A show robot's hand is a model breaker: a boxed frame with a moving chisel. This plate closes the frame's lower end and carries the chisel's guide.

Datum is the chisel's axis. Sheet covers enclose the plate with inner faces 129.5 by 132 mm apart, centred. Above it, M5 threads in the frame's ends sit at x = −5 and x = 41.8, each at y = ±46. Below it, the guide's round flange, 112 mm across, must lie flat. The guide has a 55.94 mm spigot and four holes for M6 on a 92 mm circle, at 45° to x and y. Its M6 screws come from below and reach 10 mm into the plate.

The guide, chisel and a 1 kg sample tilt it with 12 N·m in a hard stop, and the drive's crank can push 300 N at mid-stroke and up to 1500 N near the stroke's ends, along a line 17 mm beside the chisel's axis. Indoors. Only one is made a year.

The guide's screws set the thickness. At 12.7 mm the plate takes their full 10 mm of thread, 1.7 diameters, which suits aluminium. The hand hangs at the end of a long arm, so I use 6061-T6.

The outline is 127.5 by 130 mm with 5 mm corners, leaving 1 mm to the covers all round. Laser cutting gives it and the starting holes. The 56 mm seat is then bored with a lead-in, because it centres the guide.

Two of the four frame screws lie under the guide's flange, so all four are countersunk M5 and leave the face flat. The M6 threads stand at 45°, clear of their heads.

Loads are small. In a hard stop, 12 N·m across the 65 mm between the guide's screws pulls on one pair with about 185 N. A chisel that jams near an end of its stroke would add up to 1500 N, shared by all four. As the crank's rod pushes 17 mm beside the axis, it also tilts the guide with 25 N·m, which pulls on one pair with another 385 N. That makes about 660 N on the worst screw, some 7 MPa of shear in its aluminium thread.

The part in build123d (millimetres):

```python
"""Breaker foot plate, drawn upside down: the frame's side is z = 0, and the guide's side is on top."""

import math
from build123d import *

T10 = 9.53
T13 = 12.7
CLEAR = {3: 3.4, 4: 4.5, 5: 5.5, 6: 6.6, 8: 9, 10: 11, 12: 13.5}
LEAD_IN = 0.5


def circle_of(diameter, count, start=0):
    """Points evenly spaced on a bolt circle."""
    return [(diameter / 2 * math.cos(a), diameter / 2 * math.sin(a)) for a in (math.radians(start + 360 * k / count) for k in range(count))]


def grid(xs, ys):
    return [(x, y) for y in ys for x in xs]


def both(x):
    return -x, x


SPINE_X, COVER_GAP = -5, {-1: 55, 1: 65}
BOX_W = sum(COVER_GAP.values()) + T10
BOX_D = 132
GUIDE_BOLTS = circle_of(92, 4, 45)
GUIDE_SPIGOT = 56
SPINE_SCREWS = grid((SPINE_X,), both(46))
BRACE_FOOT_SCREW = 42


def top(z):
    return Pos(0, 0, z)


def spots(frame, points):
    return [frame * Pos(*p) for p in points]


def holes(points, diameter):
    """Sketches round holes."""
    with Locations(*points):
        Circle(diameter / 2, mode=Mode.SUBTRACT)


def rod(frame, points, diameter, depth, mode=Mode.ADD):
    """Cylinders that run from the frame's face against its normal."""
    with Locations(*spots(frame, points)):
        Cylinder(diameter / 2, depth, align=(Align.CENTER, Align.CENTER, Align.MAX), mode=mode)


def drill(frame, points, diameter, depth):
    rod(frame, points, diameter, depth, Mode.SUBTRACT)


def lead_in(frame, points, diameter):
    """Chamfers the mouths of holes in a face."""
    with Locations(*spots(frame, points)):
        Cone(diameter / 2 - LEAD_IN, diameter / 2 + LEAD_IN, 2 * LEAD_IN, align=(Align.CENTER, Align.CENTER, Align.MAX), mode=Mode.SUBTRACT)


def seat(frame, points, diameter, depth):
    """Holes that fit, with a lead-in."""
    drill(frame, points, diameter, depth)
    lead_in(frame, points, diameter)


def countersunk(frame, points, depth):
    """Holes for M5 screws to ISO 10642."""
    drill(frame, points, CLEAR[5], depth)
    with Locations(*spots(frame, points)):
        Cone(0, 5.7, 5.7, align=(Align.CENTER, Align.CENTER, Align.MAX), mode=Mode.SUBTRACT)


BREAKER_FOOT_SCREWS = SPINE_SCREWS + [(x + T10 / 2 + BRACE_FOOT_SCREW, y) for x, y in SPINE_SCREWS]

with BuildPart() as part:
    with BuildSketch():
        RectangleRounded(BOX_W - 2, BOX_D - 2, 5)
        holes(GUIDE_BOLTS, 6)
    extrude(amount=T13)
    seat(top(T13), [(0, 0)], GUIDE_SPIGOT, T13)
    countersunk(top(T13), BREAKER_FOOT_SCREWS, T13)

result = part.part
```
